The front end plate of an eight-channel tube pump carries one rotor bearing and ties the frame together. Datum: the rotor's axis and the plate's inner face; sizes run right, up and forward.

- Rotor: a 28 mm disc reaches 2.5 mm in. The bearing, 12 x 21 x 5, starts at 3 mm. The 11.8 mm shaft ends at 10.5 mm and is turned from the front with a screwdriver.
- At (-31.7, -12.7): a steel sleeve with an 11 x 4 mm flange, flush inside, and a 6.26 mm shank ending at 7 mm. An M4 cap screw bears on it and must not stand proud. The flange seats a 6.35 mm steel rod, a tube round the screw, which takes the screw's force.
- At (31.7, -12.7): a 2 mm key must reach a screw behind.
- Two 6.35 mm square bars, centred at (40.3, -1.8) and (-28, -31.7), enter 8.3 mm. Their M2.5 cross screws sit at 5 mm, driven from the right and from below.
- Bearing load about 100 N at 600 rpm. Wet.
- 200 a year.

Sleeve and screw head settle the thickness: 7 mm of sleeve and a 4 mm head make 11 mm, with the head flush. This also covers the shaft's end by 0.5 mm.

The bearing's 100 N over 21 x 5 mm is about 1 MPa, so acetal is strong enough, and it does not corrode. It would creep under the long screw, but that force runs through the steel sleeve and not through the plate.

The middle is bored in steps: 30 mm for the disc, a 20.94 mm press seat for the bearing, and a 16 mm opening for the screwdriver. The bars lie in open notches with relieved corners, so square bars seat fully after a round cutter. A 3 mm hole lets the key through.

The front has a shallow panel, 0.7 mm deep, and two 4 mm holes beside the axis. The plate is milled in two set-ups, and the bars' screw holes are tapped in a jig.

The model, in CadQuery:

```python
"""Front plate."""

import cadquery as cq

LEAD_IN, EDGE = 0.5, 0.3  # chamfers of seats and of small ends
CHANNELS, CHANNEL_PITCH = 8, 8
FRONT_PLATE_T = 11
STACK = CHANNELS * CHANNEL_PITCH
PUMP_LEFT, PUMP_RIGHT, PUMP_TOP, PUMP_LOW = -42.5, 43.5, 26, -34.9
PUMP_OUTLINE = [(PUMP_LEFT, PUMP_LOW, 3), (8, PUMP_LOW, 3), (8, -25, 3.5), (27, -25, 2), (PUMP_RIGHT, -8.5, 2), (PUMP_RIGHT, PUMP_TOP, 3), (PUMP_LEFT, PUMP_TOP, 3)]
PUMP_PANEL = [(-39.5, -32, 2), (5, -32, 2), (5, -22, 5), (17, -22, 2), (34, -5, 2), (34, 4, 1), (40.5, 4, 2), (40.5, 23, 2), (-39.5, 23, 2)]
PANEL_DEEP = 0.7
HOOK, FIXING = (-31.7, -12.7), (31.7, -12.7)  # the head's standard fixing holes
STACKING, STACKING_D = [(-18.5, 0), (18.5, 0)], 4
ROD_SINK = (7.4, 4)
CUP_D, CUP_T = 11, 4  # the flange that seats the rod
FRONT_SLEEVE = (6.2, FRONT_PLATE_T - ROD_SINK[1])
BAR_SIDE = 6.35
BAR_SEAT = 8.5
BAR_HOLE = 5
LATCH_BAR = (PUMP_RIGHT - BAR_SIDE / 2, -1.8)
LOWER_BAR = (-28, PUMP_LOW + BAR_SIDE / 2)
BEARING = (12, 21, 5)  # 6801
ROLLER_L = 61.3
DISC_D = 28
DISC_T = 3
BUSH_FLANGE = (7.5, 0.75)
DISC_IN = ROLLER_L / 2 + BUSH_FLANGE[1] + 0.1
JOURNAL = DISC_IN + DISC_T + 0.5
X, Y, Z = cq.Vector(1, 0, 0), cq.Vector(0, 1, 0), cq.Vector(0, 0, 1)


def outline(points, thick):
    """A polygonal plate; a third number rounds its corner."""
    body = cq.Workplane("XY").polyline([p[:2] for p in points]).close().extrude(thick)
    for x, y, r in points:
        body = body.edges(cq.selectors.NearestToPointSelector((x, y, thick / 2))).fillet(r)
    return body


def turned(profile, plane):
    """A round tool from its half section, turned about the plane's y axis."""
    return cq.Workplane(plane).polyline(profile).close().revolve(360, (0, 0), (0, 1))


TAP_DRILL = {2: 1.6, 2.5: 2.05, 3: 2.5, 4: 3.3, 5: 4.2}
RUN_OUT = 1.5  # drilled length under a blind thread


def tapped(d, depth, origin, out):
    """A blind thread that goes in against out and ends in the drill's point."""
    drill, end = TAP_DRILL[d], depth + RUN_OUT
    profile = [(0, 0), (d / 2, 0), (d / 2, depth), (drill / 2, depth), (drill / 2, end), (0, end + 0.3 * drill)]
    return turned(profile, cq.Plane(origin, Z, Z.cross(out * -1)))


BEARING_SEAT = JOURNAL + BEARING[2] - STACK / 2 + 0.1  # from a plate's inner face
DISC_ROOM = (DISC_D + 2, DISC_IN + DISC_T + 0.5 - STACK / 2)
SEAT_D = BEARING[1] - 0.06
CUP_ROOM = CUP_D + 0.3
LIP_D, NOTCH_R, BAR_TAP = 16, 1.7, 8
BAR_PLACES = [(LATCH_BAR, X), (LOWER_BAR, Y * -1)]  # and the way that each bar's screws face
BOSSES = [((0, 0), 22), (STACKING[0], 7), (STACKING[1], 7), (HOOK, 9)]

# the inner face lies on z = 0
plate = outline(PUMP_OUTLINE, FRONT_PLATE_T)

bearing_bore = [
    (0, 0),
    (DISC_ROOM[0] / 2, 0),
    (DISC_ROOM[0] / 2, DISC_ROOM[1]),
    (SEAT_D / 2 + LEAD_IN, DISC_ROOM[1]),
    (SEAT_D / 2, DISC_ROOM[1] + LEAD_IN),
    (SEAT_D / 2, BEARING_SEAT),
    (LIP_D / 2, BEARING_SEAT),
    (LIP_D / 2, FRONT_PLATE_T),
    (0, FRONT_PLATE_T),
]
rod_bore = [
    (0, 0),
    (CUP_ROOM / 2, 0),
    (CUP_ROOM / 2, CUP_T),
    (FRONT_SLEEVE[0] / 2 + EDGE, CUP_T),
    (FRONT_SLEEVE[0] / 2, CUP_T + EDGE),
    (FRONT_SLEEVE[0] / 2, FRONT_SLEEVE[1]),
    (ROD_SINK[0] / 2, FRONT_SLEEVE[1]),
    (ROD_SINK[0] / 2, FRONT_PLATE_T),
    (0, FRONT_PLATE_T),
]
plate = plate.cut(turned(bearing_bore, cq.Plane.named("XZ")))
plate = plate.cut(turned(rod_bore, cq.Plane.named("XZ", origin=(*HOOK, 0))))

side = BAR_SIDE / 2
bar_seat = (
    cq.Sketch()
    .push([(1, 0)])
    .rect(BAR_SIDE + 2, BAR_SIDE + 0.1)
    .reset()
    .push([(NOTCH_R - side, -side), (NOTCH_R - side, side)])  # corner reliefs
    .circle(NOTCH_R)
    .reset()
    .clean()
)
for at, out in BAR_PLACES:
    seat = cq.Workplane(cq.Plane((*at, 0), out, Z)).placeSketch(bar_seat).extrude(BAR_SEAT)
    plate = plate.cut(seat)
    plate = plate.cut(tapped(2.5, BAR_TAP, cq.Vector(*at, BAR_HOLE) - out * side, out))

panel = outline(PUMP_PANEL, PANEL_DEEP)
for at, d in BOSSES:
    panel = panel.cut(cq.Workplane("XY", origin=(*at, 0)).circle(d / 2).extrude(PANEL_DEEP))
plate = plate.cut(panel.translate((0, 0, FRONT_PLATE_T - PANEL_DEEP)))

for points, d in ((STACKING, STACKING_D), ([FIXING], 3)):
    plate = plate.cut(cq.Workplane("XY").pushPoints(points).circle(d / 2).extrude(FRONT_PLATE_T))

result = plate
```
